We need 22 of these a year. Each one ties a heavy cylindrical housing to a beam of a towed underwater frame.

Datum: the middle of the part's foot, on the beam's flange. The flange is 45 mm wide, of 316 steel, with its web under the middle.

- Clamp ears or supports press on both sides of the part. The ears' flat contact is 40 mm long along the beam, from 12 to 54 mm above the flange. They will be set to suit the part's thickness.
- One M12 bolt passes through everything, 42 mm above the flange, square to the beam.
- The housing's skin is 80 mm above the flange and must not be touched.

Worst loads on one part, at the bolt: 6 kN straight away from the flange, 6 kN along the beam, or 2 kN sideways, across the beam. It lives in seawater and on deck.

The sideways load sets the thickness. 2 kN at 42 mm gives 84 N m at the foot. A plate 60 mm long and 10 mm thick has a section modulus of 1,000 mm³ there, so it sees 84 MPa. At 6 mm it would see 233 MPa, above the 205 MPa at which 316 yields.

The other two are easy. Along the beam, 6,000 × 42 / 6,000 = 42 MPa at the foot; in the straight pull, 6,000 / ((60 - 13.5) × 10) = 13 MPa beside the bolt hole.

316 stainless suits the seawater and welds to the beam. The part is a flat outline with one 13.5 mm hole, so it is laser cut, tumbled and welded on along its foot.

At 60 mm long it backs the 40 mm ears with 10 mm to spare at each end. It is 68 mm high, which covers their contact and stays 12 mm off the housing. The two free corners have a 10 mm radius.

The model, in FreeCAD:

```python
"""Hanger.

x runs along the beam from the middle of the foot, y up from the flange, z across the beam.
z = 0 is one face of the plate, so the brief's datum lies at z = 5.
"""

import FreeCAD as App
import Part
from FreeCAD import Vector

AXIS_Z = 320
FLANGE_T = 5
WEB_H = 70
BEAM_H = WEB_H + 2 * FLANGE_T
HANGER_W, HANGER_T, HANGER_TIP = 60, 10, 172
HANGER_H = AXIS_Z - BEAM_H - HANGER_TIP
EAR_BOLT = 198
CLEAR = {3: 3.4, 4: 4.5, 5: 5.5, 6: 6.6, 8: 9, 10: 11, 12: 13.5, 16: 17}

x = HANGER_W / 2

plate = Part.makeBox(HANGER_W, HANGER_H, HANGER_T, Vector(-x, 0, 0))
corners = [
    e for e in plate.Edges
    if abs(abs(e.CenterOfMass.x) - x) < 1e-6 and abs(e.CenterOfMass.y - HANGER_H) < 1e-6
]
plate = plate.makeFillet(10, corners)

hole = Part.makeCylinder(
    CLEAR[12] / 2, HANGER_T + 2, Vector(0, HANGER_H + HANGER_TIP - EAR_BOLT, -1)
)

result = plate.cut(hole)
Part.show(result)
```
